Two of these close each leg hinge of a tripod, one at either end of a threaded axle. The front one also sets the hinge's friction.

Interfaces, measured from under the head:
- Both heads sit in 14.5 mm round seats.
- Rear: the head bears on an ear with an 11 mm hole. The axle's end fills that hole flush but gives the head no support. The axle has a 5.2 mm counterbore 1 mm deep, then M5 thread to 10 mm.
- Front: the head presses on disc springs, 10 mm outside and 5.2 mm inside. M5 thread runs from 2.1 to 12.1 mm.
- Axial load on either: 940 N.
- Driven by a 2.95 mm hexagon key at about 1 N m.
- Visible, handled, and exposed to rain.

Six go into each tripod: 12,000 a year.

One screw for both ends keeps the stock simple, so the harder seat sets each size.

At the rear the head must reach past an 11 mm hole. At 14 mm diameter it bears on a ring of 59 mm², so 940 N gives 16 MPa. It also covers the disc springs in front.

The M5 shank is 8 mm long. That engages 7 mm at the rear and 5.9 mm at the front without bottoming. The stress in the thread is 940 / 14.2 = 66 MPa. The first 0.8 mm under the head stays plain, as rolling leaves it, and hides in the counterbore.

The hexagon socket is 3.05 mm across and 1.9 mm deep, in a head 3.3 mm high, so 1.4 mm remains under it. A 0.8 mm chamfer softens the rim for the hand.

At 12,000 a year cold heading and thread rolling pay. The material is 304 stainless, tumbled and blackened.

The part in CadQuery (millimetres):

```python
"""Pivot screw."""

import math

import cadquery as cq

M5 = (5, 0.8)
EDGE = 0.3
SOCKET_PLAY = 0.05
HEAD_D = 14
HEAD_H = 3.3
HEAD_EDGE = 0.8
SCREW_L = 8
KEY = 3
KEY_DEPTH = 1.9


def socket_screw(head_d, head_h, edge, key, depth, *shanks):
    """A screw with its head on z = 0 and a hexagon socket; shanks are (diameter, length)."""
    screw = cq.Workplane("XY").circle(head_d / 2).extrude(head_h).faces(">Z").edges().chamfer(edge)
    for d, length in shanks:
        screw = screw.union(cq.Workplane("XY").circle(d / 2).extrude(-length))
    screw = screw.faces("<Z").edges().chamfer(EDGE)
    socket = (
        cq.Workplane("XY", origin=(0, 0, head_h))
        .polygon(6, (key + SOCKET_PLAY) / math.cos(math.pi / 6))
        .extrude(-depth)
    )
    return screw.cut(socket)


result = socket_screw(HEAD_D, HEAD_H, HEAD_EDGE, KEY, KEY_DEPTH, (M5[0], SCREW_L))
```
